Light from a 139 mm LED board has to leave a show drone evenly, downward and to all sides, through a cover that also keeps out rain. With z = 0 at the lamp plate's underside, the cover fits over a spigot of 84.2 mm radius below a ledge at z = -0.7, is held by three tapping screws of 2.9 mm at 120° and z = -4.1, where pads reach 84.6 mm, and must press a 3 mm foam gasket, 153 to 162 mm across, to 2 mm against a seat at z = -7. The ground is 108.5 mm below z = 0 and may have 15 mm bumps; landings bring knocks, condensation must be able to leave, and 200 covers are needed a year.

Bumps allow a depth of 93.5 mm. A sphere of 75 mm radius with its centre at z = -11.5 reaches 86.5 mm, and its near-hemisphere sends light sideways as well as down.

I form it from opal polycarbonate, which diffuses the light and takes knocks better than acrylic. One raised tool is enough for 200 a year. Forming about doubles the sheet's area, from 23,500 to 46,400 mm², so I start from 3 mm sheet for a wall that averages the 1.5 mm of the model. It stays thicker at the pole, where even the full 3 mm would reach only 88 mm down, and comes out thinner towards the skirt. The sides taper by 3° so that the dome comes off the tool.

A flat shelf joins the sphere to a skirt of 86.5 mm outer radius. The shelf's inner face lies at z = -9, which squeezes the gasket to 2 mm. The skirt ends at z = -1, 0.3 mm short of the ledge, so the gasket takes the load.

Three 3.2 mm holes are drilled in a jig. A 2 mm hole at the lowest point vents and drains the dome.

The model, in CadQuery:

```python
"""Dome."""

import math
import cadquery as cq

M3_CLEAR = 3.2
DOME_R, DOME_T, DOME_SKIRT_R, DOME_SKIRT_H, DOME_DRAFT, DOME_SCREWS = 75, 1.5, 86.5, 10.5, 3, (270, 30, 150)
DOME_CENTRE = -11.5
DOME_TRIM = 1
DOME_SCREW_Z = -4.1
DOME_VENT = 2


def polar(r, angle):
    return r * math.cos(math.radians(angle)), r * math.sin(math.radians(angle))


def tan(angle):
    return math.tan(math.radians(angle))


def dome_body(wall, edge=-DOME_TRIM):
    """The dome as a solid, less a wall; z = 0 is the lamp plate's underside."""
    shelf, skirt_at = wall - DOME_SKIRT_H, lambda z: DOME_SKIRT_R - wall + (z + DOME_TRIM) * tan(DOME_DRAFT)

    def on_sphere(angle):
        x, z = polar(DOME_R - wall, angle)
        return x, DOME_CENTRE + z

    def shelf_edges(body):
        """The shelf's circular edges, smallest first."""
        return (
            body.edges("%CIRCLE")
            .filter(lambda e: abs(e.Center().z - shelf) < 0.01)
            .sort(lambda e: e.radius())
        )

    pole, flank = (0, DOME_CENTRE - DOME_R + wall), on_sphere(-DOME_DRAFT)
    body = (
        cq.Workplane("XZ")
        .moveTo(*pole)
        .lineTo(0, edge)
        .lineTo(skirt_at(edge), edge)
        .lineTo(skirt_at(shelf), shelf)
        .lineTo(flank[0] + (shelf - flank[1]) * tan(DOME_DRAFT), shelf)
        .lineTo(*flank)
        .threePointArc(on_sphere(-(90 + DOME_DRAFT) / 2), pole)
        .close()
        .revolve(360, (0, 0, 0), (0, 1, 0))
    )
    body = shelf_edges(body)[-1].fillet(3 - wall)
    return shelf_edges(body)[0].fillet(1.5 + wall)


dome = dome_body(0).cut(dome_body(DOME_T))

screw = (
    cq.Workplane("YZ", origin=(DOME_SKIRT_R + 1, 0, DOME_SCREW_Z))
    .circle(M3_CLEAR / 2)
    .extrude(-5)
)
for a in DOME_SCREWS:
    dome = dome.cut(screw.rotate((0, 0, 0), (0, 0, 1), a))

vent = (
    cq.Workplane("XY", origin=(0, 0, DOME_CENTRE))
    .circle(DOME_VENT / 2)
    .extrude(-(DOME_R + 1))
)
dome = dome.cut(vent)

result = dome
```
